- Seals the upright seam between a robot turret's iron hood and the plastic dust cover behind it, against dust and water jets (IP56).
- Datum: the turret's axis and its flat rim; y to the left, z up from the rim.
- The hood's wall is milled, upright and 62 mm high.
- The cover's wall faces it at 3.7 mm at the rim. It leans away by 0.6°, so the gap is 4.3 mm near the top.
- The cover's wall spans y = −124.6 to +187 at the rim and narrows to about −55 to +165 at z = 60.
- The cover's foot is bedded on the rim in neutral silicone.
- The cover comes off for service and goes back on from above and behind; the seal must stay in place.
- No motion in use. Oil mist and dust.
- Needed: 400 a year.

The gap is uneven by 0.6 mm and one side is a thin plastic wall, so the seal must be soft and take up a lot. Solid rubber would push the cover away. I use closed-cell foam, 6 mm thick. It is squeezed by 38 % at the foot (3.7 of 6) and by 28 % at the top (4.3 of 6), so it stays in contact all round and lets no water through its cells.

It is die-cut from self-adhesive sheet and stuck to the milled hood, which is the flatter face. The cover then comes away without it.

The shape is a closed frame 8 mm wide that follows the edge of the cover's wall: 308 mm across at its widest, 1 mm above the rim, with its top at 60 mm, just under the hood's edge. The strip along the foot is there to close the corner where the two walls meet the rim. It does so from y = −121.9 to +184.5. Its end corners are acute, so I round them to only 1 mm: with 9 mm the strip would end at y = −105 and +173, and 20 mm of the seam's foot on the right and 14 mm on the left would stay open. With 1 mm, less than 3 mm stays open at each end, and there only the silicone under the cover keeps water out. Large radii at the shoulders let the band follow the dome without a joint.

CAD program (build123d, mm):

```python
"""Hood gasket, drawn flat as cut: x is the distance to the left of the turret's axis, y the height above the floor
(the rim lies at 330), and z the thickness, with the face that sticks to the hood at z = 6."""

import math
from build123d import *

def corners(points):
    """Each corner (x, y, radius) of a closed polygon as the start, middle and end of its arc."""
    for before, here, after in zip([points[-1], *points[:-1]], points, [*points[1:], points[0]]):
        p, r = Vector(here[:2]), here[2] if len(here) > 2 else 0
        a, b = (Vector(before[:2]) - p).normalized(), (Vector(after[:2]) - p).normalized()
        half = math.radians(a.get_angle(b)) / 2
        yield (p + a * (r / math.tan(half)), p + (a + b).normalized() * (r / math.sin(half) - r), p + b * (r / math.tan(half))) if r else (p, p, p)


def outline(points, plane=Plane.XY):
    """A sketch of a closed polygon whose corners (x, y, radius) may be round."""
    arcs, edges = list(corners(list(points))), []
    for (a, middle, b), (following, _, _) in zip(arcs, arcs[1:] + arcs[:1]):
        if (a - b).length > 1e-6:
            edges.append(Edge.make_three_point_arc(a, middle, b))
        if (b - following).length > 1e-6:
            edges.append(Edge.make_line(b, following))
    return plane * Face(Wire(edges))


RIM_Z = 330
HOOD_GASKET_THICK, HOOD_GASKET_WIDTH = 6, 8  # closed-cell foam fills that seam, squeezed by a third
HOOD_ARCH = [(-124, RIM_Z, 1), (-100, 359, 60), (-55, 390, 60), (162, 388, 25), (186, RIM_Z, 1)]  # nearly sharp at the foot, to close the seam's ends

with BuildPart() as gasket:
    with BuildSketch():
        add(outline(HOOD_ARCH))
        offset(amount=-HOOD_GASKET_WIDTH, mode=Mode.SUBTRACT)
    extrude(amount=HOOD_GASKET_THICK)

result = gasket.part
```
